A welded sheet cover fits over a machined column. On each side a gap is left for weld error, and it must be filled where the cover is screwed on, or the screws would pull the sheet in.

Requirements:
- The gap is 1 mm nominal and between 0.5 and 1.5 mm in practice.
- It is open at the column's front edge, and the filler goes in from there with the cover in place.
- Two M4 screws cross the gap on each side, one above the other, 170 mm apart and 64 mm behind the front edge.
- The load is the screws' clamping and vibration.
- It must not corrode against aluminium.
- 40 a year, two per vehicle.

Loose washers can't be placed 64 mm deep in a 1 mm slit, so one flat plate covers both screws. It is 76 mm deep and 194 mm tall. It reaches 12 mm beyond the screws on three sides, and its front edge ends flush with the column's, so a fitter can line it up by eye.

The holes are 5.5 mm for M4 screws. The extra play lets the plate sit a little off without blocking a screw.

The nominal thickness is 1 mm, but the outline is the same for any gauge. The shop cuts it from sheet of 0.5 to 1.5 mm, and the fitter picks the one that fills the measured gap. The material is 5052, which is safe against the aluminium on both sides. It stays bare, because paint would add to the thickness.

The part in FreeCAD (millimetres):

```python
"""Tower shim. Slid in from the front between column and cover; each is picked from sheet of 0.5 to 1.5 to suit its gap.
The column's front edge lies at y = 86, and y runs to the rear; z is the height above the ground, and x = 0 is the middle of the shim's thickness."""

import FreeCAD as App
import Part
from FreeCAD import Vector

COLUMN_Y = 90
TOWER_SCREWS, TOWER_GAP = [(150, 1850), (150, 2020)], 1  # the cover clears the column by this on each side, and is shimmed
X = Vector(1, 0, 0)
CLEAR = {3: 3.4, 4: 4.5, 5: 5.5, 6: 6.6, 8: 9, 10: 11, 12: 13.5}

(y, low), (_, high), front = *TOWER_SCREWS, COLUMN_Y - 4
shim = Part.makeBox(TOWER_GAP, y + 12 - front, high - low + 24, Vector(-TOWER_GAP / 2, front, low - 12))
shim = shim.cut([Part.makeCylinder(CLEAR[5] / 2, TOWER_GAP, Vector(-TOWER_GAP / 2, y, z), X) for y, z in TOWER_SCREWS])

result = shim
Part.show(result)
```
